An 8.6 mm nylon rod slides 28 mm back and forth through the neck wall of a finger-driven engine display, and this part guides it. From the neck's outer face inward, the seat is 15 mm in diameter for 4.5 mm and then 13 mm, to a depth of about 17 mm, where it opens into the crankcase room. A keyway, 3 mm wide and 4.5 mm deep, reaches 9 mm below the axis. A plate with an 11 mm hole is screwed flat onto the face. The rod's wide heel comes to 27 mm from that face. Side load reaches about 30 N when someone blocks the piston, without oil, in a dry room. The guide must not turn in its seat, and must come out for replacement. Twenty are needed each year.

At 30 N over a 9 x 23 mm bearing area, the mean pressure is only 0.15 MPa, so nylon can run dry on nylon. A bought metal bush would gain nothing here. I sinter it in PA12 with the bore upright.

The bore is 9 mm, which gives the rod 0.4 mm of sliding play. A length of 23 mm, about 6 mm more than the seat's, limits the rod's tilt to about 1 degree and still leaves 4 mm to the heel. The body is 12.8 mm and the flange 14.8 mm, each with 0.2 mm of play, so the bush pushes in and out by hand.

The flange, 4.5 mm thick, rests on the seat's step and lies under the plate's edge, which holds it without glue. A 2.8 mm wide key below the flange stops it from turning. The bore's inner end has a 0.5 mm lead-in.

CAD program (CadQuery, mm):

```python
"""Left guide bush."""

import cadquery as cq

SEAT, LEAD = 0.2, 0.5  # play of pushed and glued seats; lead-in chamfers
ROD_D = 9
BUSH_D, BUSH_L, BUSH_FLANGE_D, BUSH_FLANGE_T = 13, 23, 15, 4.5
KEY_W = 3
KEY_H = 1.5

bore, body, flange = ROD_D / 2, (BUSH_D - SEAT) / 2, (BUSH_FLANGE_D - SEAT) / 2
bush = (
    cq.Workplane("XZ")
    .polyline([(0, bore), (0, flange), (-BUSH_FLANGE_T, flange), (-BUSH_FLANGE_T, body), (-BUSH_L, body),
               (-BUSH_L, bore + LEAD), (LEAD - BUSH_L, bore)])
    .close()
    .revolve(360, (0, 0, 0), (1, 0, 0))
)
key = (
    cq.Workplane("XY", origin=(-BUSH_FLANGE_T, 0, -flange - KEY_H))
    .box(BUSH_FLANGE_T, KEY_W - SEAT, flange - body + KEY_H, centered=(False, True, False))
)

result = bush.union(key)
```
